Inside a voice coil actuator, a fixed centre post carries 2.1 mWb of flux at its foot and again between two magnet rows, less toward its top, while a coil holder slides over it without touching. From the foot face as zero, the end plate below offers a 14 mm socket 5.5 mm deep with a 0.5 mm chamfer at its mouth, and on a 24 mm circle four M5 screws, evenly spaced and reaching 9.5 mm in, and a 3 mm dowel midway between two of them, standing 4 mm proud; the holder's bore is 36.5 mm up to 157 mm, then 35.5 mm up to a flat floor at 166 mm, and it rises 37.3 mm from there. A rubber buffer, 24 mm across and 20 mm long with a 10 mm bore, must stand in the post's top and hold that floor at 166 mm, with up to 2.1 kN when a load drops and a solid stop after 8 mm of squeeze; an M10 jack screw must also find a hold up there for assembly, and 300 posts are needed a year.

Flux sets the diameter. At 35.5 mm the post leaves the holder 0.5 mm a side and has 990 mm², which puts 2.1 mWb at 2.1 T. That is well into saturation even for mild steel S235, so the post stays solid. The 2.1 kN is only about 2 MPa on it. It is turned from bar and nickel plated.

The solid stop fixes the top at 158 mm. When the holder drops 8 mm, its narrower bore reaches down to 149 mm, so the top 10.5 mm step down to 34.5 mm and keep the same 0.5 mm gap.

The buffer stands in a pocket 12 mm deep. Its floor is 24.5 mm across, to centre the rubber, and it opens to 31.5 mm so that the rubber can bulge. This costs steel where the flux is least. The M10 thread is in the pocket's floor, on the axis. A 13.92 mm pilot, 5 mm long, centres the foot without bottoming in its socket.

The part in FreeCAD (millimetres):

```python
"""Core."""

import math
import FreeCAD as App
import Part
from FreeCAD import Vector

EDGE = 0.3  # edge break
LEAD_IN = 0.5  # chamfer on nose and pilot
ROOT = 0.4  # radius at turned shoulders
PILOT_PLAY = 0.08  # off each spigot; fits and threads are masked for plating
POINT = 140  # drill point angle
PITCH = {2.5: 0.45, 3: 0.5, 4: 0.7, 5: 0.8, 6: 1.0, 10: 1.5}  # ISO metric coarse threads
TAP_RUN = 3  # pitches that a blind hole is drilled past its thread
MOUTH = 0.1  # a tapped hole's countersink, beyond the thread
NOTCH_AT = 255  # angle of a notch in the end plate, from which screws and dowel are set out
CORE_SCREWS = 4
CORE_PCD = 24
CORE_M = 5
CORE_DEPTH = 11.5
CORE_SCREWS_AT = NOTCH_AT + 180 / CORE_SCREWS
DOWEL_SLIP, DOWEL_SLIP_DEPTH = 3.2, 5  # in the foot
CORE_DOWEL_AT = NOTCH_AT - 180
CORE_D, CORE_L = 35.5, 158
SOCKET_D = 14
PILOT_D, PILOT_L = SOCKET_D - PILOT_PLAY, 5
CENTRE_HOLE = 6  # in the pilot
NOSE_D, NOSE_L = 34.5, 10.5  # leads the coil on, and enters the narrower end of its cup
POCKET_D, POCKET_WALL = 31.5, 7  # room for the buffer to bulge, where the core carries little flux
POCKET_FLOOR_D, POCKET_DEPTH = 24.5, 12  # centres the buffer
JACK_M, JACK_DEPTH = 10, 12  # ISO M10 in the pocket's floor, for the screw that lowers and lifts the magnet tube


def polar(radius, angle, z=0):
    return Vector(radius * math.cos(math.radians(angle)), radius * math.sin(math.radians(angle)), z)


def point_length(d):
    return d / 2 / math.tan(math.radians(POINT / 2))


def drill_depth(m, depth):
    return depth + TAP_RUN * PITCH[m]


def drilled(d, depth):
    """A blind hole with its drill point, from z = 0 down."""
    hole = Part.makeCylinder(d / 2, depth, Vector(0, 0, -depth))
    point = Part.makeCone(d / 2, 0, point_length(d), Vector(0, 0, -depth), Vector(0, 0, -1))
    return hole.fuse(point).removeSplitter()


def tapped(m, depth):
    """A blind tapped hole with its countersink and tap drill, from z = 0 down."""
    hole = drilled(m - PITCH[m], drill_depth(m, depth))
    thread = Part.makeCylinder(m / 2, depth, Vector(0, 0, -depth))
    mouth = Part.makeCone(m / 2, m / 2 + MOUTH, MOUTH, Vector(0, 0, -MOUTH))
    return hole.multiFuse([thread, mouth]).removeSplitter()


def ring_of(pcd, count, z, start=0, below=False):
    """Places on a bolt circle, looking up, or down from an underside."""
    turn = App.Rotation(Vector(1, 0, 0), 180 * below)
    return [App.Placement(polar(pcd / 2, start + 360 * k / count, z), turn) for k in range(count)]


# Half section, from the centre hole out and up to the pocket's floor
pilot = Part.makePolygon([
    Vector(0, 0, CENTRE_HOLE / 2 - PILOT_L),
    Vector(CENTRE_HOLE / 2, 0, -PILOT_L),
    Vector(PILOT_D / 2 - LEAD_IN, 0, -PILOT_L),
    Vector(PILOT_D / 2, 0, LEAD_IN - PILOT_L),
    Vector(PILOT_D / 2, 0, -ROOT),
])
root = Part.Arc(
    Vector(PILOT_D / 2, 0, -ROOT),
    Vector(PILOT_D / 2 + ROOT * (1 - math.sqrt(0.5)), 0, -ROOT * (1 - math.sqrt(0.5))),
    Vector(PILOT_D / 2 + ROOT, 0, 0),
).toShape()
body = Part.makePolygon([
    Vector(PILOT_D / 2 + ROOT, 0, 0),
    Vector(CORE_D / 2 - EDGE, 0, 0),
    Vector(CORE_D / 2, 0, EDGE),
    Vector(CORE_D / 2, 0, CORE_L - NOSE_L),
    Vector(NOSE_D / 2, 0, CORE_L - NOSE_L + 2 * LEAD_IN),
    Vector(NOSE_D / 2, 0, CORE_L - LEAD_IN),
    Vector(NOSE_D / 2 - LEAD_IN, 0, CORE_L),
    Vector(POCKET_D / 2 + EDGE, 0, CORE_L),
    Vector(POCKET_D / 2, 0, CORE_L - EDGE),
    Vector(POCKET_D / 2, 0, CORE_L - POCKET_WALL),
    Vector(POCKET_FLOOR_D / 2, 0, CORE_L - POCKET_DEPTH),
    Vector(0, 0, CORE_L - POCKET_DEPTH),
    Vector(0, 0, CENTRE_HOLE / 2 - PILOT_L),
])
section = Part.Face(Part.Wire(pilot.Edges + [root] + body.Edges))
core = section.revolve(Vector(0, 0, 0), Vector(0, 0, 1), 360)

# The jack thread in the pocket's floor
core = core.cut(tapped(JACK_M, JACK_DEPTH).translated(Vector(0, 0, CORE_L - POCKET_DEPTH)))

screw_hole = tapped(CORE_M, CORE_DEPTH)
for place in ring_of(CORE_PCD, CORE_SCREWS, 0, CORE_SCREWS_AT, below=True):
    core = core.cut(screw_hole.transformed(place.toMatrix()))

dowel_hole = drilled(DOWEL_SLIP, DOWEL_SLIP_DEPTH).fuse(
    Part.makeCone(DOWEL_SLIP / 2, DOWEL_SLIP / 2 + EDGE, EDGE, Vector(0, 0, -EDGE)))
for place in ring_of(CORE_PCD, 1, 0, CORE_DOWEL_AT, below=True):
    core = core.cut(dowel_hole.transformed(place.toMatrix()))

result = core.removeSplitter()
Part.show(result)
```
